This part carries six spring-closed jaws that hold upright chromatography columns, 3.2 to 25.4 mm across and up to 30 N in all. It wraps round the front of an upright half-round wall of 61.2 mm radius; take that wall's axis as datum. One M2.5 screw holds it at the front centre. Its ends meet plinths and pads 9 mm ahead of the axis, which stand 3 mm proud of a flat panel, with screws from behind at x ±66, 6.3 mm above mid-height. The hinge pins, 2.5 mm thick, stand at 81 mm radius, 27, 54 and 81° to each side of the front. Each jaw is 20 mm high with 2 mm cheeks, shuts on a face turned back 132° from the outward radius, and has an inner wall, 5.3 mm from the pin, that must meet a stop at 86° open. Left jaws are right ones turned over. A coil 10.3 mm across and 10.7 mm long surrounds each pin and needs a rest for its fixed leg. Columns sit 15 mm from the pin; 1,000 carriers a year.

Six hinges in fixed relation are best made as one piece. Acetal is moulded because it slides well on the steel pins and resists common solvents.

A band 2.6 mm thick follows the wall and joins six seats. At each hinge two lugs, 2.2 mm thick, stand 11.1 mm apart, which leaves the 10.7 mm coil free. Their 2.7 mm holes let the pin turn. A nose on each lug meets the open jaw at 86°, so the spring is never wound further. The side of the seat supports the spring's fixed leg.

Each seat has a shallow hollow of 15 mm radius, in which a column centres itself. Beyond it a tooth rises 5.9 mm and clears a 25.4 mm column by about 0.3 mm; it keeps a thick column from sliding out.

Pockets from below core the seats under a 2.4 mm roof. Most inside corners are rounded by 0.6 to 1 mm against cracks. The lugs' roots are rounded only on the coil's side; toward the jaw's cheeks and at the lugs' upright edges they are sharp as drawn, and need a radius of 0.3 mm before the mould is cut. There is room for it except at the upright edge next to the face on which the jaw shuts, where only about 0.13 mm of the seat's side stands above the lug. There the side of the lug's neck must first be lowered from 0.2 to 0.5 mm below that face, which leaves about 0.4 mm for the radius. Some thick spots remain, and they lengthen the cooling time.

The model, in build123d:

```python
"""Clip carrier."""

import math
from functools import cache
from build123d import *

DRAFT = 1
RACK_Y = 6
RACK_R = 62
RACK_SEAT = 0.8
PLINTH_H = 3
CLIP_H, BAND_R, RIB_W, RIB_R = 20, 63.8, 10.5, 65.5
ARM_X, ARM_Z, ARM_PAD, ARM_PILOT = 66, 6.3, 7, (2.3, 8)  # a screw from behind draws each end of a carrier onto a pad of the panel
HINGE_R, HINGES, CLIP_SKEW, CLIP_OPEN = 81, (27, 54, 81), 132, 86
CHEEK_T = 2
NOTCH_X = 5.3
PIN_D = 2.5
PIN_PLAY = 0.2
GRIP_X, GRIP_R, GRIP_W, GRIP_MOUTH = 15, 15, 2.9, 1.3  # the gap that takes columns of 3.2 to 25.4; a heavy one hangs by its end nut
TOOTH = [(22.9, -1), (26.9, 5.9), (28.6, 4.9), (25.4, -1)]  # inside the shut jaw; it keeps a thick column from sliding out
SEAT = [(5.4, 0), (5.4, -10.5), (16.5, -21), (36, -9), (34, 0)]
SEAT_POCKET = [(7.8, -3.8), (7.8, -9.5), (11.5, -12.9), (27, -2.2), (22.5, -2.2), (17, -3.8)]
LUG_Z, LUG_T, LUG_R = 5.55, 2.2, 4  # a lug above the spring and one below it
CLIP_ROUND, ROOT_ROUND = 1, 0.6  # inside corners of jaw and carrier; the smaller where room is short
NOSE_CHAMFER = LUG_Z + LUG_T - (CLIP_H / 2 - CHEEK_T - CLIP_ROUND)  # a lug's nose clears the round in the jaw's notch


def polar(r, angle):
    return r * math.cos(math.radians(angle)), r * math.sin(math.radians(angle))


def facing_front(y, x=0, z=0):
    """An upright plane at y with its normal toward the viewer."""
    return Plane(origin=(x, y, z), x_dir=(1, 0, 0), z_dir=(0, -1, 0))


def facing_back(y):
    return Plane(origin=(0, y, 0), x_dir=(-1, 0, 0), z_dir=(0, 1, 0))


def outline(points, plane=Plane.XY):
    return plane * Face(Wire.make_polygon([(*p, 0) for p in points]))


def section(outside, inside=None):
    """Half the section of a turned piece, to revolve about z."""
    inside = inside or [(0, outside[0][1]), (0, outside[-1][1])]
    return outline(outside + inside[::-1], Plane.XZ)


def oblong(width, length):
    return [(-width / 2, -length / 2), (width / 2, -length / 2), (width / 2, length / 2), (-width / 2, length / 2)]


RACK_END = -RACK_Y - PLINTH_H
SEAT_R = RACK_R - RACK_SEAT


def hinge(side, angle):
    """A clip's frame in its rack's; the left ones are the right ones turned over."""
    right = Location((*polar(HINGE_R, 270 + angle), 0), (0, 0, 270 + angle - CLIP_SKEW))
    return right if side > 0 else Rot(0, 180, 0) * right


def drafted(face, low, high, lean=0.6, widest=0):
    """A prism with draft both ways from the carrier's parting."""
    halves = []
    for end in sorted({low, high} - {widest}):
        way = math.copysign(1, end - widest)
        with BuildPart() as half:
            extrude(Pos(0, 0, widest) * face, abs(end - widest), dir=(0, 0, way))
            draft(half.faces().filter_by(Axis.Z, reverse=True), Plane((0, 0, widest), z_dir=(0, 0, way)), lean)
        halves.append(half.part)
    return Part() + halves


def mirrored(right):
    return right + [s.mirror(Plane.YZ) for s in right]


def rounded_pocket(plan, floor, radius):
    """A drafted pocket from below, with its corners and its floor rounded."""
    mouth = -CLIP_H / 2 - 1
    with BuildPart() as part:
        add(drafted(plan, mouth, floor, DRAFT, mouth))
        fillet(part.edges().filter_by_position(Axis.Z, mouth + 1, floor + 1), radius)
    return part.part


@cache
def carrier_pockets():
    plans = [split(hinge(1, a) * outline(SEAT_POCKET), facing_front(RACK_END - 2.3), mode=Mode.PRIVATE).face() for a in HINGES]
    floor, end, half = CLIP_H / 2 - 2.4, RACK_END - ARM_PILOT[1] - 1.5, 2.9
    pockets = [rounded_pocket(plan, floor, CLIP_ROUND) for plan in plans]
    boss = outline([(SEAT_R - 2, RACK_END), (ARM_X + half, RACK_END), (ARM_X + half, end), (SEAT_R - 2, end)])  # for the screw in the arm's end
    pockets[-1] &= rounded_pocket(plans[-1], ARM_Z - half, CLIP_ROUND) + [rounded_pocket(plan, floor, ROOT_ROUND) for plan in (plans[-1] - boss).faces()]
    return mirrored(pockets)


@cache
def grip_gap():
    """Half of this lens lies in the seat and half in the jaw; its mouths lead a column in."""
    h, centre = CLIP_H / 2, GRIP_R - GRIP_W / 2
    flank = [(GRIP_R + grow, z) for z, grow in ((-h - 0.2, GRIP_MOUTH), (1.3 - h, 0.12), (0, 0), (h - 1.3, 0.12), (h + 0.2, GRIP_MOUTH))]
    with BuildPart() as part:
        for y, mode in ((centre, Mode.ADD), (-centre, Mode.INTERSECT)):
            revolve(Pos(GRIP_X, y) * section(flank), Axis((GRIP_X, y, 0), (0, 0, 1)), mode=mode)
    return part.part


def lug_plan():
    stop = CLIP_OPEN - DRAFT
    nose = [tuple(Vector(*polar(NOTCH_X, stop)) + Vector(*polar(along, stop + 90)))[:2] for along in (1.2, 3)]
    with BuildSketch() as eye:
        Circle(LUG_R)
        Polygon((0, 0), *nose, polar(LUG_R - 0.2, stop + 90), align=None)  # the open jaw stops on this nose
        Polygon((0, -0.2), (0.5, 0.2 - LUG_R), (SEAT[0][0] + 1, -7.5), (SEAT[0][0] + 1, -0.2), align=None)
    return eye.sketch


def inside_corners(edges, way=(0, 0, 1)):
    """Those of these edges that are long inside corners and run this way, give or take the draft."""
    return edges.filter_by(lambda edge: edge.length > 5 and abs((edge @ 1 - edge @ 0).dot(Vector(way))) > 0.99 * edge.length and edge.is_interior)


h = CLIP_H / 2
with BuildPart() as lug:
    extrude(Pos(0, 0, LUG_Z) * lug_plan(), LUG_T)
    chamfer(lug.edges().group_by(Axis.Z)[-1].sort_by(Axis.Y)[-1], NOSE_CHAMFER)
with BuildPart() as seat:
    add(drafted(outline(SEAT), -h, h))
    add(drafted(outline(TOOTH), CHEEK_T + 0.4 - h, h - CHEEK_T - 0.4))
    fillet(inside_corners(seat.edges()), ROOT_ROUND)  # the tooth's root
    add([lug.part, lug.part.mirror(Plane.XY)])
    fillet(inside_corners(seat.edges(), (0, 1, 0)).filter_by_position(Axis.Z, -LUG_Z - 1, LUG_Z + 1), ROOT_ROUND)  # the lugs' roots, on the side away from the jaw's cheeks
    add(grip_gap(), mode=Mode.SUBTRACT)
    Cylinder((PIN_D + PIN_PLAY) / 2, CLIP_H, mode=Mode.SUBTRACT)
with BuildPart() as part:
    revolve(outline([(SEAT_R - 1, -h), (BAND_R - 0.12, -h), (BAND_R, 0), (BAND_R - 0.12, h), (SEAT_R - 1, h)], Plane.XZ), Axis.Z, -180)
    add(drafted(outline([(x, y - RIB_R + 3) for x, y in oblong(RIB_W, 6)]), -h, h))
    add(mirrored([hinge(1, a) * seat.part for a in HINGES]))
    add(carrier_pockets(), mode=Mode.SUBTRACT)
    revolve(section([(SEAT_R + 0.12, -h), (SEAT_R, 0), (SEAT_R + 0.12, h)]), Axis.Z, mode=Mode.SUBTRACT)
    with Locations((0, RACK_END)):  # the arms end on the plinths and pads
        Box(2 * ARM_X + ARM_PAD + 2, -RACK_END + 1, CLIP_H + 2, align=(Align.CENTER, Align.MIN, Align.CENTER), mode=Mode.SUBTRACT)
    on_band = part.edges().filter_by(lambda edge: abs(math.hypot(edge.center().X, edge.center().Y) - BAND_R) < 0.3)
    fillet(inside_corners(on_band), CLIP_ROUND)  # where the seats meet band and rib
    with Locations(facing_back(RACK_END)), Locations((-ARM_X, ARM_Z), (ARM_X, ARM_Z)):
        Hole(ARM_PILOT[0] / 2, ARM_PILOT[1])
    with Locations(facing_front(-RIB_R)):
        CounterBoreHole(1.4, 2.5, 2.5, 6)

result = part.part
```
